At each corner of a welded tube base, two leg brackets need one flat, common seat. This part is that seat.

Datum: the centre of the corner tube, x along it, y toward the machine's middle. The tubes are 80 mm square with 4 mm walls. An opening 60.2 wide in their tops follows the corner tube, turns 60° into a beam at each end, and runs 33 mm into it along the centre line. The finished seat stands 1 mm above the tubes.

Each bracket has three M5 screws, which reach 8 mm below the seat, at (±44.8, −7.6), (±63.9, −18.6) and (±71.1, 15.9). Its two 5 mm dowels sit at (±59.7, 24.2) and (±84.0, 10.2). An M10 floor bolt and its tool pass down through the centre.

Each leg pushes or pulls up to 3,250 N, 30° from upright. We need 36 a year.

Two brackets on one plate share one plane, so a single bent-armed pad spans all three tubes. It is laser-cut from 12 mm S235, which welds to the tubes. After welding and stress relief, 3 mm is milled off, which removes the distortion and leaves 9 mm.

That thickness takes the full 8 mm of each M5 screw, where a 4 mm tube wall would give five turns. The six threads go right through, so chips fall out.

The dowel holes are 5.05 mm with a 0.5 mm lead-in. The dowels stay tight in the brackets and slip into the pad, so a bracket can be lifted off. A 22 mm hole in the middle passes the floor bolt and its tool.

The outline is 60 mm wide, which leaves 0.1 mm each side in the opening. Its end corners have 5 mm radii, and the top edge a 0.3 mm chamfer.

The part in OpenSCAD (millimetres):

```openscad
// Seat pad, as finished by milling. Carries both brackets of its corner. z counts from its underside, 32 above the corner tube's centre.

$fn = 96;
EPS = 0.01;

LONG_SIDE = 688;  // outer edges of the base
CORNER_SIDE = 170;
TUBE = 80;
INSET_PLATE = 12;
INSET_STOCK = 3;  // pads are let into each corner and welded; the frame is stress relieved, and then this much is milled off them
INSET_T = INSET_PLATE - INSET_STOCK;
MITRE = 30;
FOOT_X = 312;
BEAM_Y = (LONG_SIDE + 2 * CORNER_SIDE) / (2 * sqrt(3)) - TUBE / 2;
CORNER_Y = (2 * LONG_SIDE + CORNER_SIDE) / (2 * sqrt(3)) - TUBE / 2;
LEAD_IN = 0.5;
DEBURR = 0.3;  // on cut edges that a hand meets
DOWEL_D = 5;
DOWEL_SLIP = DOWEL_D + 0.05;
TAP_D = 5;

BRACKET_FRONT = -17;
BRACKET_HEEL_HOLES = [for (y = [-11, 11]) [24, y]];
BRACKET_TOE_HOLES = [[-9.5, 0]];
BRACKET_DOWELS = [for (y = [-14, 14]) [-11, y]];
SEAT_X = FOOT_X + BRACKET_FRONT - 7;  // one seat pad runs from here, across both mitres, to the next beam
SEAT_W = 60;
SEAT_R = 5;
SEAT_LAP = 8;  // the middle of the pad reaches this far into each leg
ANCHOR_ACCESS = 22;

// A point of the right-hand beam, seen from the corner.
function on_beam(x, y) = [
    x * cos(60) - (y - BEAM_Y) * sin(60),
    CORNER_Y + x * sin(60) + (y - BEAM_Y) * cos(60)
];

function mitre(y) = [CORNER_SIDE / 2 - (TUBE / 2 + y) * tan(MITRE), y];

// A rounded corner at the end of the beam.
function end_corner(y, r, start) = [
    for (i = [0 : $fn / 4])
        let (a = start + i * 360 / $fn)
        on_beam(-SEAT_X - SEAT_R + r * cos(a), y + r * sin(a))
];

// From the mitre to the end of the pad on the right-hand beam.
function leg_outline(inset = 0) =
    let (w = SEAT_W / 2 - inset, r = SEAT_R - inset)
    concat(
        [mitre(-w)],
        end_corner(-SEAT_W / 2 + SEAT_R, r, -90),
        end_corner(SEAT_W / 2 - SEAT_R, r, 0),
        [mitre(w)]
    );

// Along the corner tube, from mitre to mitre, with a point into each leg.
function middle_outline(inset = 0) =
    let (
        w = SEAT_W / 2 - inset,
        half = [mitre(-w), mitre(0) + [SEAT_LAP, 0], mitre(w)]
    )
    concat(half, [for (i = [2 : -1 : 0]) [-half[i].x, half[i].y]]);

// A convex piece of the plate, chamfered between its outline and the inset one.
module piece(outline, inset_outline) {
    hull() {
        linear_extrude(INSET_T - DEBURR) polygon(outline);
        linear_extrude(INSET_T) polygon(inset_outline);
    }
}

// It follows the corner tube, and turns into the end of each beam.
module plate() {
    piece(middle_outline(), middle_outline(DEBURR));
    for (side = [0, 1])
        mirror([side, 0, 0])
            piece(leg_outline(), leg_outline(DEBURR));
}

// A hole through the pad, with a lead-in at the top if asked.
module bore(d, lead = 0) {
    translate([0, 0, -EPS])
        cylinder(d = d, h = INSET_T + 2 * EPS);
    if (lead > 0)
        translate([0, 0, INSET_T - lead])
            cylinder(r1 = d / 2, r2 = d / 2 + lead + EPS, h = lead + EPS);
}

// Places its children at both brackets of the corner.
module at_feet() {
    for (hand = [1, -1])
        translate([0, CORNER_Y, 0])
            rotate([0, 0, -60 * hand])
                translate([hand * FOOT_X, -BEAM_Y, 0])
                    rotate([0, 0, 90 - 90 * hand])
                        children();
}

difference() {
    plate();
    at_feet() {
        for (p = concat(BRACKET_HEEL_HOLES, BRACKET_TOE_HOLES))
            translate(p) bore(TAP_D);
        for (p = BRACKET_DOWELS)
            translate(p) bore(DOWEL_SLIP, LEAD_IN);
    }
    bore(ANCHOR_ACCESS);
}
```
